The outer side of a toy robot's right shin has a flat, irregular face, 52 mm wide and 61 mm high at most, which needs a dark raised cover as a visual accent. Just below the face, the foot stands out about 4.5 mm further. The face offers two eight-sided holes, 3.3 mm across flats and 4.2 mm deep; from the upper one, the second lies 19 mm toward the heel and 14 mm lower. A wheel turns 12 mm in front of the face and must never touch the cover. Children will pick at its edges, but it carries no other load. It is used indoors, and 50,000 are wanted a year.

Since the cover only has to look right and stay on, I make it a thin ABS shell with its pegs moulded in. It needs no screws or glue, and a plain two-part mould parted at the rim makes it.

It is about 44 mm wide and 57 mm high, and stays inside the face's edge all round. It rises 6.5 mm, which leaves 5.5 mm to the wheel. The sides stand nearly upright for 2 mm and then slope in to a smaller flat top, which gives the raised look. Inside it is hollow, with walls of about 1.3 mm.

The two pegs are 3.39 mm across, 0.09 mm more than the holes' flats, and the holes' corners take up what is squeezed. They are hollow so that they give a little, and their tips are tapered so that they find the holes. Hollow only at their tips, they would be 3.5 mm thick where they meet the 1.3 mm top, which would sink there and show two dimples. So each peg's bore runs from its tip to the underside of the top, 9.4 mm deep. It narrows from 2 mm to 1.9 mm, so that it comes off its core pin, and leaves a wall of 0.7 mm in the hole and about 0.8 mm at the top.

The model, in build123d:

```python
"""Right shin pad.

x runs toward the heel and y up. The shin's face lies at z = -15, and the cover rises from it toward -z.
The upper peg stands at x = -33, y = 84. The left pad is built first, and then mirrored.
"""

import math
from build123d import *

DRAFT = 1.5
PEG = 3.3
PEG_TIGHT = 0.09
PEG_DEPTH = 4.2
SHIN_PAD_PEGS = [(-33, 84), (-14, 70)]
SHIN_EDGE = [(-45, 32, 1), (-53, 62, 14), (-56, 86, 12), (-53.5, 103, 2), (-27, 103, 4), (3, 76, 14), (15, 52, 6), (15, 32, 1)]
SHIN_FACET = [(-43.5, 33), (-50, 62), (-52.5, 86), (-51, 102), (-27.3, 102.2), (2.2, 75.5), (10, 51.5), (10, 33)]
SHIN = {"inner": (SHIN_EDGE, (6.5, None, 0.8), (11, SHIN_FACET, 1),
                  (19, [(-22.5, 35), (-36.5, 60), (-41, 86), (-39, 99.5), (-28.5, 99.5), (-1, 73), (-2, 52), (-12.5, 35)], 1)),
        "outer": (SHIN_EDGE, (6.5, None, 0.8), (11, SHIN_FACET, 1),
                  (15, [(-35, 35), (-44, 62), (-48, 86), (-47, 101.4), (-27.8, 101.4), (1.4, 75), (4, 51), (1.5, 35)], 1))}
SHIN_PAD = ([(-39, 101, 4), (-47, 95, 5), (-43, 66, 12), (-31, 42, 4), (-17, 48, 8), (1, 73, 10), (-22, 95, 8)],
            (2, None, 0.6), (6.5, [(-36, 93), (-39, 89), (-35, 67), (-27, 51), (-20, 54), (-8, 73), (-25, 89)], 0.8))


def lean(depth, degrees=DRAFT):
    return abs(depth) * math.tan(math.radians(degrees))


def inset(outline, by):
    """The outline with each side moved inward, and its roundings to match."""
    p = [Vector(q[0], q[1]) for q in outline]
    turn = math.copysign(1, sum(a.cross(b).Z for a, b in zip(p, p[1:] + p[:1])))
    out = []
    for i, q in enumerate(outline):
        a, b = (Vector(0, 0, turn).cross(v).normalized() for v in (p[i] - p[i - 1], p[(i + 1) % len(p)] - p[i]))
        moved = p[i] + (a + b) * (by / (1 + a.dot(b)))
        out.append((moved.X, moved.Y, *(r and max(r - by * a.cross(b).Z * turn / (1 + a.dot(b)), 0.3) for r in q[2:])))
    return out


def share(rounding, side):
    """The part of a side that a corner's rounding takes: half at most, and no sliver is left."""
    return rounding / side if rounding < 0.45 * side else 0.5


def shares(outline):
    return [tuple(share(q[2], math.dist(q[:2], o[:2])) if len(q) > 2 else 0 for o in (outline[i - 1], outline[(i + 1) % len(outline)])) for i, q in enumerate(outline)]


def spans(points, cuts, closed=True):
    """Control points of the lines and corner curves along a polygon."""
    out = []
    for i, (p, (before, after)) in enumerate(zip(points, cuts)):
        k = (i + 1) % len(points)
        start = p + (points[k] - p) * after
        if before and after:
            out.append([p + (points[i - 1] - p) * before, p, start])
        if (closed or k) and after + cuts[k][0] < 0.999:
            out.append([start, points[k] + (p - points[k]) * cuts[k][0]])
    return out


def patched(rings, cuts, rounds):
    """A solid through rings of points, with rounded corners along and between the rings."""
    faces, columns = [], list(zip(*(spans(ring, cuts) for ring in rings)))
    for column in columns:
        rails = [spans(list(rail), rounds, closed=False) for rail in zip(*column)]
        for net in zip(*rails):
            corners = [net[0][0], net[0][-1], net[-1][-1], net[-1][0]]
            flat = len(net) == len(net[0]) == 2 and abs((corners[1] - corners[0]).cross(corners[2] - corners[0]).normalized().dot(corners[3] - corners[0])) < 1e-9
            faces.append(Face(Wire.make_polygon(corners)) if flat else Face.make_bezier_surface([list(rail) for rail in net]))
    for end in (0, -1):
        faces.append(Face(Wire([Edge.make_bezier(*c[end]) if len(c[end]) > 2 else Edge.make_line(*c[end]) for c in columns])))
    return Solid(Shell(faces))


def pillow(form, wall=0.0):
    """A sculpted form on z = 0; with wall, the room that far inside it, which reaches down to z = -1."""
    outline, rings, radii = form[0], [[Vector(x, y) for x, y, _ in form[0]]], []
    for height, shape, radius in form[1:]:
        below = [(p.X, p.Y) for p in rings[-1]]
        heights = lambda flat: [height(*q[:2]) for q in flat] if callable(height) else height if isinstance(height, tuple) else [height] * len(flat)
        if shape is None:
            shape = [inset(below, lean(h - p.Z))[i] for i, (h, p) in enumerate(zip(heights(below), rings[-1]))]
        elif not isinstance(shape, list):
            shape = inset(below, shape)
        rings.append([Vector(q[0], q[1], h) for q, h in zip(shape, heights(shape))])
        radii.append(radius)
    top = height if callable(height) else lambda x, y: height
    if wall:
        n = len(outline)
        turn = math.copysign(1, sum(a.cross(b).Z for a, b in zip(rings[0], rings[0][1:] + rings[0][:1])))
        facets = [[(b[(i + 1) % n] - a[i]).cross(b[i] - a[(i + 1) % n]).normalized() * turn for i in range(n)] for a, b in zip(rings, rings[1:])]
        facets.append([Vector(top(0, 0) - top(1, 0), top(0, 0) - top(0, 1), 1).normalized()] * n)
        moved = []
        for k, ring in enumerate(rings):
            moved.append([])
            for i, p in enumerate(ring):
                normals = [f[j] for f in facets[max(k - 1, 0):k + 1] for j in (i - 1, i)]
                a, b, c = (sum((m * m.dot(e) for m in normals), e * 0.04) for e in (Vector(1, 0, 0), Vector(0, 1, 0), Vector(0, 0, 1)))
                pull = sum(normals, Vector()) * (-1.01 * wall / a.dot(b.cross(c)))
                moved[-1].append(p + Vector(pull.dot(b.cross(c)), pull.dot(c.cross(a)), pull.dot(a.cross(b))))
        rings = moved
        rings[0] = [Vector(x, y, -1) for x, y, _ in inset(outline, wall - lean(1))]
        rings[1] = [Vector(*inset(outline, wall + lean(p.Z))[i][:2], p.Z) if form[1][1] is None else p for i, p in enumerate(rings[1])]
    crown = lambda x, y: Vector(x, y, top(x, y) - wall)
    rings[-1] = [crown(p.X, p.Y) for p in rings[-1]]
    middle = sum(rings[-1], Vector()) / len(outline)
    reach = min(radii[-1] / (sum((p - middle).length for p in rings[-1]) / len(outline)), 0.6)
    rings.append([p + (middle - p) * reach for p in rings[-1]] if len(outline) < 5 or len(form) > 3 else [crown(x, y) for x, y in inset([(p.X, p.Y) for p in rings[-1]], min(radii[-1], 1))])
    gaps = [sum((p - q).length for p, q in zip(a, b)) / len(a) for a, b in zip(rings, rings[1:])]
    rounds = [(0, 0), *((share(r, a), share(r, b)) for r, a, b in zip(radii, gaps, gaps[1:])), (0, 0)]
    rounds[-2] = (rounds[-2][0], 1)
    return patched(rings, shares(outline), rounds)


def turned(profile, at=Plane.XY):
    """A profile of (radius, height, rounding) turned about the plane's normal."""
    points = [at.from_local_coords((0, -q[0], q[1])) for q in profile]
    edges = [Edge.make_bezier(*s) if len(s) > 2 else Edge.make_line(*s) for s in spans(points, shares(profile))]
    return Solid.revolve(Face(Wire(edges)), 360, Axis(at.origin, at.z_dir))


def skin(form, at):
    """The height of a form's skin over that place."""
    return max(p.Z for p, _ in form.find_intersection_points(Axis((*at, -5), (0, 0, 1))))


def cut(*shapes):
    add(shapes, mode=Mode.SUBTRACT, clean=False)


def join(*shapes):
    add(shapes, clean=False)


def pegs(places, form, top):
    """Hollow pegs with a lead-in, as deep as the holes in that form. They reach a little into the cover's top, which closes their bores."""
    r = (PEG + PEG_TIGHT) / 2
    return [turned([(1, z - PEG_DEPTH), (r - 0.3, z - PEG_DEPTH), (r, z - PEG_DEPTH + 0.6), (r, z + 0.2), (r + lean(top - z, 0.7), top), (0.95, top)], Plane((*at, 0)))
            for at in places for z in [skin(form, at)]]


def pad(form, places, under):
    """A hollow cover, pegged to the flat top of a shell."""
    z = skin(under, places[0])
    with BuildPart() as piece:
        join(Pos(0, 0, z) * pillow(form))
        cut(Pos(0, 0, z) * pillow(form, 1.3))
        join(*pegs(places, under, z + form[-1][0] - 1))
    return piece.part


def make_left_shin_pad():
    return pad(SHIN_PAD, SHIN_PAD_PEGS, pillow(SHIN["outer"]))


shape = make_left_shin_pad()
about = Plane.XY

with BuildPart() as piece:
    join(shape.mirror(about))

result = piece.part
```
